Two of these, side by side, pull the gripping head of a glazing machine through 180° of tilt. Each joins a rocker's pin to a pin on the head.

- Pins: 30 mm thick, 314.4 mm apart, in pressed bronze bushes 36 mm outside and 20 mm long.
- Pull along the line of the pins: up to 41 kN on each link.
- Room between its neighbours along the pins: 21 mm.
- At one end of the travel, the line between the pins passes 65 mm from the centre of a 66 mm round boss, at 128 mm from the head's pin. The boss has a weld bead of up to 5 mm round it.
- Each bush is greased through an M6 nipple in the link's edge.
- 400 a year, on building sites.

The boss decides the shape. A straight bar 60 mm wide would foul the weld bead by about 3 mm. Bowing the link 40 mm away leaves about 40 mm to the boss.

The bow costs bending: 41 kN x 40 mm on a 60 x 20 mm section is 137 N/mm², plus 34 of direct pull. Together that is half the yield of S355, so the width stays at 60.

At 20 mm thick it fits the 21 mm gap. The eyes have a 33 mm radius, which leaves 15 mm round each bush. The bushes see 41 kN / (30 x 20) = 68 N/mm², which is high, so greasing matters and wear is to be tested.

Each nipple's hole stands 35° from the eye's tip, clear of the flanks that carry the pull.

The outline is laser-cut. Both eyes are bored in one set-up, so that the two links match.

The part in build123d (millimetres):

```python
"""Curved link. Bowed away from the tilt boss, which it passes when the cups face down. Each nipple sits between its eye's flank and tip, where the pull strains it least."""

from math import cos, dist, radians, sin
from build123d import *

AXLE_BUSH_D = 70
BOOM_ANGLE = 5
TILT_PIN = (-1955, 78)
KNEE = (-1773, 401)
LINK_T = 20
LINK_W, LINK_BOW, LINK_EYE_R = 60, 40, 33
BUSH_D = {30: 36, 40: 48, 60: AXLE_BUSH_D}
NIPPLE_WAY = {"mast": 20, "rocker": 270, "bracket": 270, "axle": 270, "link": (145, 35), "lift foot": 110, "lift eye": 90, "tilt eye": 270, "slewing": 45}  # in each piece's own plane
HEAD_ANGLE = 4
CRANK_PIN = (-67, 127)


def step(start, length, angle):
    return start[0] + length * cos(radians(angle)), start[1] + length * sin(radians(angle))


def turned(point, angle, to=(0, 0)):
    """A point turned about the origin, then moved to a place."""
    c, s = cos(radians(angle)), sin(radians(angle))
    return to[0] + point[0] * c - point[1] * s, to[1] + point[0] * s + point[1] * c


def crank_pin(tilt):
    return turned(CRANK_PIN, HEAD_ANGLE - BOOM_ANGLE - tilt, TILT_PIN)


LINK_L = dist(KNEE, crank_pin(0))


def holes(d, *places):
    with Locations(*places):
        Circle(d / 2, mode=Mode.SUBTRACT)


def rod(d, start, end, mode=Mode.ADD):
    """A round bar from point to point."""
    way = Vector(end) - Vector(start)
    add(Solid.make_cylinder(d / 2, way.length, Plane(start, z_dir=way)), mode=mode)


def bore(d, start, end):
    rod(d, start, end, Mode.SUBTRACT)


def radial_hole(d, r, toward, z=0, at=(0, 0)):
    """From the middle of a boss or eye out through its wall."""
    bore(d, (*at, z), (*step(at, r + 1, toward), z))


LINK_EYES = ((0, 0), (LINK_L, 0))

with BuildPart() as part:
    with BuildSketch():
        SlotArc(Edge.make_three_point_arc((0, 0), (LINK_L / 2, LINK_BOW), (LINK_L, 0)), LINK_W)
        with Locations(*LINK_EYES):
            Circle(LINK_EYE_R)
        holes(BUSH_D[30], *LINK_EYES)
    extrude(amount=LINK_T)
    for at, toward in zip(LINK_EYES, NIPPLE_WAY["link"]):
        radial_hole(6, LINK_EYE_R, toward, LINK_T / 2, at)

result = part.part
```
